- Lies between a cold coolant tank and the steel tray that carries it. Relays and mains terminals hang under the tray, so it must not sweat.
- Datum: centre of the tank's underside; x right as seen from the rear, y forward.
- Tank: 176 mm (x) by 316 mm, upright and lower edges of 12 mm radius. With coolant it weighs about 5 kg.
- Below the tank stand two round flanges, 28 mm across and 2 mm deep, at (0, 0) and (16, -77.8). Hoses lead down from them.
- A rib, 20.6 mm wide and centred on x -43, hangs 3.8 mm below the tank from its rear edge to y -131.
- Tray: 188 mm wide. At (26, 123) a nut 7.9 mm across and its screw stand 3.3 mm above it.
- Insulation 6 mm thick covers the tank's sides.
- Coolant down to -10 °C; air at 30 °C and 50 % humidity.
- 2,000 a year.

Closed-cell foam insulates and does not soak up water, and a flat sheet of it is cut in one stroke on a steel-rule die.

- **Thickness, 12 mm.** With coolant at -10 °C the outer skin of 6 mm of foam is estimated at 19 °C in a 30 °C room, but only while the chiller's fan drives air past the tray (about 15 W/m²K). The dew point at 50 % humidity is 18.4 °C. In still air (about 9 W/m²K), as after switching off, 6 mm of foam of 0.035 W/mK would let the skin fall to 30 - 40 x 0.111 / (0.171 + 0.111) = 14 °C, and the tray would sweat above the mains terminals. With 12 mm the skin stays at 30 - 40 x 0.111 / (0.343 + 0.111) = 20 °C. This has to be tested, above all at the rib's notch.
- **Room for it.** The tank keeps its place, so the tray's designer is asked to set the tray 6 mm lower. Its rear tongue then grows by 6 mm, its front leg shrinks by 6 mm, and its two front fixings get 6 mm spacers and M5 x 16 screws. The tank strap's legs must be 6 mm longer to reach their screws, and the tank's hose spigots 6 mm longer to keep the hose clamps clear below the tray. The pocket pull in the left side panel must move 3 mm down, or the tray's lip strikes it. The side insulation must reach 6 mm further down. At 6 mm thick it also falls to 14 °C in still air, and its drops can run onto the tray: its designer is asked to cure this too.
- **Outline.** It follows the tank, 176 x 316 mm with 12 mm corners. That leaves 6 mm of tray on each side for the side insulation, which covers the pad's edges.
- **Openings.** Two 28 mm holes fit the flanges closely. A 10 mm hole clears the nut by 1 mm all round, and a notch 27 mm long takes the rib. All go right through, as a die cuts no pockets.
- **Load.** Within its rounded lower edges the tank rests on about 0.043 m². 5 kg on that is 49 / 0.043 = 1.1 kPa, which hardly compresses the foam.

CAD program (CadQuery, mm):

```python
"""Tank pad. The origin is the centre of its underside, 12 mm below the tank's."""

import cadquery as cq

T = 1.21
LEVEL_X = -119
LEVEL_W = 22
TRAY_X = -76
TRAY_W = 188
FOAM_T = 6  # the insulation on the tank's sides
PAD_T = 12  # keeps the tray above the dew point in still air
TANK_W = TRAY_W - 2 * FOAM_T
TANK_L = 316
TANK_R = 12
TANK = (TRAY_X, 169)
RIB = (LEVEL_X - TANK[0], -2 - TANK[1])
RIB_W = LEVEL_W - 1.4
RIB_L = 40
SPIGOT_FLANGE = 28
TERMINAL_BLOCK = (-70, 322)  # hangs under the tray
TERMINAL_PITCH = 60
EVAP = (69, T + 8, 415.5)
EVAP_SIZE = (78, 50, 213)
EVAP_BOSS = 15
EVAP_MOUTH = EVAP[1] + EVAP_SIZE[1] + EVAP_BOSS
ELBOW_AXIS = 17  # from a port's face to the tail of its elbow
FEED_SPIGOT = TANK
CHILLED_SPIGOT = (-60, EVAP_MOUTH + ELBOW_AXIS)

# Only the rear screw of the terminal block lies under the pad
UNIT_SCREW = (TERMINAL_BLOCK[0] + 20, TERMINAL_BLOCK[1] - TERMINAL_PITCH / 2)


def pad(width, length, height, r, centre=(0, 0)):
    return (
        cq.Workplane("XY")
        .center(*centre)
        .rect(width, length)
        .extrude(height)
        .edges("|Z")
        .fillet(r)
    )


def on_pad(point):
    """A point of the machine, seen from the centre of the tank."""
    return (point[0] - TANK[0], point[1] - TANK[1])


foam = (
    pad(TANK_W, TANK_L, PAD_T, TANK_R)
    .faces(">Z")
    .workplane(origin=(0, 0, 0))
    .pushPoints([on_pad(FEED_SPIGOT), on_pad(CHILLED_SPIGOT)])
    .hole(SPIGOT_FLANGE)
    .faces(">Z")
    .workplane(origin=(0, 0, 0))
    .pushPoints([on_pad(UNIT_SCREW)])
    .hole(10)
    .cut(pad(RIB_W, 2 * RIB_L, PAD_T, 3, RIB))
)

result = foam
```
